The idler bearings of a positioner sit in a steel cartridge that is live with welding return current. The wall that carries it is earthed. Keep them apart, and keep the cartridge centred and square.

Measure from the wall's front face along the idler axis. The wall has a 150 mm bore from 0 to 30 mm, chamfered 0.6 mm where it meets the seat, and at 30 mm a seat 198 mm across, sunk 1.75 mm into its back. The cartridge is 139.9 mm in diameter where it passes the wall. Its flange, 194 mm across, faces the seat at 36 mm. Eight M8 screws on a 170 mm circle, the first at 22.5°, run in insulating sleeves 11 mm outside and pull 12.3 kN each. On top come a 2.3 kN m tilting moment and 3.6 kN across the axis. Voltage stays below 120 V, 60 pieces a year.

One piece does both jobs, a collar in the bore and a flange on the seat, so no gap is left between two insulators. It is phenolic laminate, which stands steady pressure. It is turned, so that bore, outside and faces run true, and then drilled.

The collar is 149.9 mm outside and 140 mm inside, 30 mm long. Its wall of about 5 mm separates the metals, and the cross load presses it with only 3,600 / (140 x 30) = 0.9 MPa.

The flange is 6 mm thick and 194 mm across. The screws press it with 98,400 / 10,450 = 9.4 MPa. Tilt adds or takes 2.3e6 / 408,000 = 5.6 MPa, so the joint never opens and the peak is about 15 MPa. It stands 4.25 mm proud of the wall's back, which keeps the cartridge's flange clear of the seat's rim. Eight 11.2 mm holes pass the sleeves.

The model, in FreeCAD:

```python
"""Cartridge insulator."""

import math
import FreeCAD as App
import Part
from FreeCAD import Vector

EDGE = 0.6  # chamfer of turned edges and lead-ins
PILOT_PLAY = 0.1


def ring_of(circle, count, start=0):
    """Places evenly spaced on a pitch circle."""
    return [polar(circle / 2, start + 360 * k / count) for k in range(count)]


def polar(radius, angle):
    return radius * math.cos(math.radians(angle)), radius * math.sin(math.radians(angle))


def stepped(steps, start=0, bore=False, edge=EDGE):
    """The outline (r, z) of a turned outside or bore from (diameter, z of its end[, lead-in]) steps, with every standing edge chamfered."""
    way, points = -1 if bore else 1, []
    for k, (d, end, *lead_in) in enumerate(steps):
        r, size = d / 2, max([edge, *lead_in])
        before, after = (way * (r - steps[n][0] / 2) if 0 <= n < len(steps) else size for n in (k - 1, k + 1))
        first, last = (min(size, rise) if d and rise > 0 else 0 for rise in (before, after))
        for point in (r - way * first, start), (r, start + first), (r, end - last), (r - way * last, end):
            if not points or math.dist(point, points[-1]) > 1e-6:
                points.append(point)
        start = end
    return points


WALL_T = 30
COLLAR_T = 6
SLEEVE_HOLE = 11.2
CARTRIDGE_D = 140
CARTRIDGE_FLANGE = 194
CARTRIDGE_CIRCLE = 170
CARTRIDGE_SCREWS = ring_of(CARTRIDGE_CIRCLE, 8, 22.5)
TAIL_BORE = 150
COLLAR_OUT = stepped([(TAIL_BORE - PILOT_PLAY, WALL_T), (CARTRIDGE_FLANGE, WALL_T + COLLAR_T)])
COLLAR_IN = stepped([(CARTRIDGE_D, WALL_T + COLLAR_T)], bore=True)
DOWN = Vector(0, 0, -1)


def turned(outside, inside):
    """The half section of a turned piece."""
    points = [Vector(r, 0, z) for r, z in [*outside, *reversed(inside)]]
    return Part.Face(Part.makePolygon(points + points[:1]))


def on_top(places, z):
    return [Vector(x, y, z) for x, y in places]


def bore(d, depth, place):
    return Part.makeCylinder(d / 2, depth, place, DOWN)


collar = turned(COLLAR_OUT, COLLAR_IN).revolve(Vector(0, 0, 0), Vector(0, 0, 1), 360)
collar = collar.cut([bore(SLEEVE_HOLE, COLLAR_T, place) for place in on_top(CARTRIDGE_SCREWS, WALL_T + COLLAR_T)])

result = collar
Part.show(result)
```
